In a helicopter's swashplate, this is the half that turns with the mast and hands the tilt on to the blades.

All heights are from the centre of the spherical bearing on the mast:
- That bearing's outer ring is 30 mm across and 10 mm wide, centred on the datum. It must turn with this part.
- Below it, a thin ball bearing of 35 × 47 × 7 mm, centred at −8.5 mm, leads to the half that stands still. This part carries its inner ring, which is about 38.8 mm across outside.
- Four link balls, each 8 mm wide and held by an M3 × 14 screw, have their centres at height 0 on a radius of 30 mm, 90 degrees apart.
- Two opposite balls take up to 133 N each, along the mast. The other two drive the part round.
- It turns at 1000 rpm and tilts 10 degrees each way. 40 a year.

Both bearings must share one axis, so I turn the part from 7075, with both seats as turned diameters.

The spherical bearing drops in from above, into a 30.03 mm bore, and lies on a shoulder at −5 mm. The ball bearing fits a 34.97 mm spigot below. Both seats have 0.03 mm of play for retaining compound; a press fit could stretch the thin ring or tighten the ball. The spigot's wall is about 4.5 mm.

The ball bearing's shoulder is 38 mm across, so it touches only the inner ring. Outside it, the rim starts 1 mm higher and stays off the half that stands still.

The rim is 54 mm across, with four flats milled at a radius of 26 mm. An 8 mm ball against a flat then has its centre at 30 mm. The M3 threads are 7 mm deep for the 6 mm of screw that passes the ball, and their drilled ends leave about 2.5 mm to the bore.

CAD program (build123d, mm):

```python
"""Upper ring. Carries the ball, so that this turns with the mast and only slides on it."""

import math
from build123d import *

PITCH = {2: 0.4, 2.5: 0.45, 3: 0.5, 4: 0.7, 5: 0.8, 6: 1.0, 8: 1.25}
LEAD_IN = 0.4
B6807 = (35, 47, 7)
BOND = 0.03
SWASH_SEAT = B6807[0] - BOND
BALL_W = 8
SWASH_TOP_R = 30
UNIBALL = (15, 30, 16, 10)
UNIBALL_SEAT = UNIBALL[1] + BOND
X, Y, Z = Vector(1, 0, 0), Vector(0, 1, 0), Vector(0, 0, 1)
DOWN = (Align.CENTER, Align.CENTER, Align.MAX)


def sin(degrees):
    return math.sin(math.radians(degrees))


def cos(degrees):
    return math.cos(math.radians(degrees))


def at(point, way=Z, across=None):
    """A place whose z points along way: out of a hole, toward a screw's head."""
    way = Vector(way).normalized()
    across = Vector(across) if across is not None else (X if abs(way.X) < 0.9 else Y)
    return Location(Plane(origin=Vector(point), x_dir=across - way * across.dot(way), z_dir=way))


def ring_of(count, radius, z=0, first=0):
    return [(radius * cos(first + 360 * k / count), radius * sin(first + 360 * k / count), z) for k in range(count)]


def outline(points, radius=0):
    """A flat face through (x, y) or (x, y, corner radius)."""
    ends = []
    for k, point in enumerate(points):
        here, r = Vector(*point[:2]), point[2] if len(point) > 2 else radius
        back, on = ((Vector(*points[i % len(points)][:2]) - here).normalized() for i in (k - 1, k + 1))
        half = back.get_angle(on) / 2
        ends.append([here + back * r * cos(half) / sin(half), here + (back + on).normalized() * r * (1 / sin(half) - 1), here + on * r * cos(half) / sin(half)] if r else [here])
    edges = []
    for corner, following in zip(ends, ends[1:] + ends[:1]):
        edges += [Edge.make_three_point_arc(*corner)] if len(corner) > 1 else []
        edges.append(Edge.make_line(corner[-1], following[0]))
    face = Face(Wire(edges))
    return face if face.normal_at().Z > 0 else -face


def chamfered(profile):
    """A turned profile of (radius, z) or (radius, z, chamfer) as plain corners."""
    points = []
    for k, point in enumerate(profile):
        here = Vector(*point[:2])
        cuts = [here + (Vector(*profile[i % len(profile)][:2]) - here).normalized() * point[2] for i in (k - 1, k + 1)] if len(point) > 2 else [here]
        points += [(p.X, p.Y) for p in cuts]
    return points


def half_section(profile):
    return Plane.XZ * outline(chamfered(profile))


def hole(d, depth):
    Cylinder(d / 2, depth, align=DOWN, mode=Mode.SUBTRACT)


def tapped(d, depth):
    """A blind thread, with its core drilled three pitches deeper."""
    hole(d, depth)
    hole(round((d - PITCH[d]) * 20) / 20, depth + 3 * PITCH[d])


UPPER_RING_SEATS = [at(p, p) for p in ring_of(4, SWASH_TOP_R - BALL_W / 2)]
RING_BEARING = -12
SWASH_RIM = 27
RING_SHOULDER = RING_BEARING + B6807[2]
UPPER_RING = [(13, RING_BEARING), (SWASH_SEAT / 2, RING_BEARING, LEAD_IN), (SWASH_SEAT / 2, RING_SHOULDER), (19, RING_SHOULDER), (19, -4), (SWASH_RIM, -4), (SWASH_RIM, 5), (21, 11),
              (UNIBALL_SEAT / 2, 11, LEAD_IN), (UNIBALL_SEAT / 2, -UNIBALL[3] / 2), (13, -UNIBALL[3] / 2)]

with BuildPart() as ring:
    revolve(half_section(UPPER_RING), Axis.Z)
    with PolarLocations(SWASH_TOP_R - BALL_W / 2 + 2, 4):
        Box(4, 30, 30, mode=Mode.SUBTRACT)
    with Locations(*UPPER_RING_SEATS):
        tapped(3, 7)

result = ring.part
```
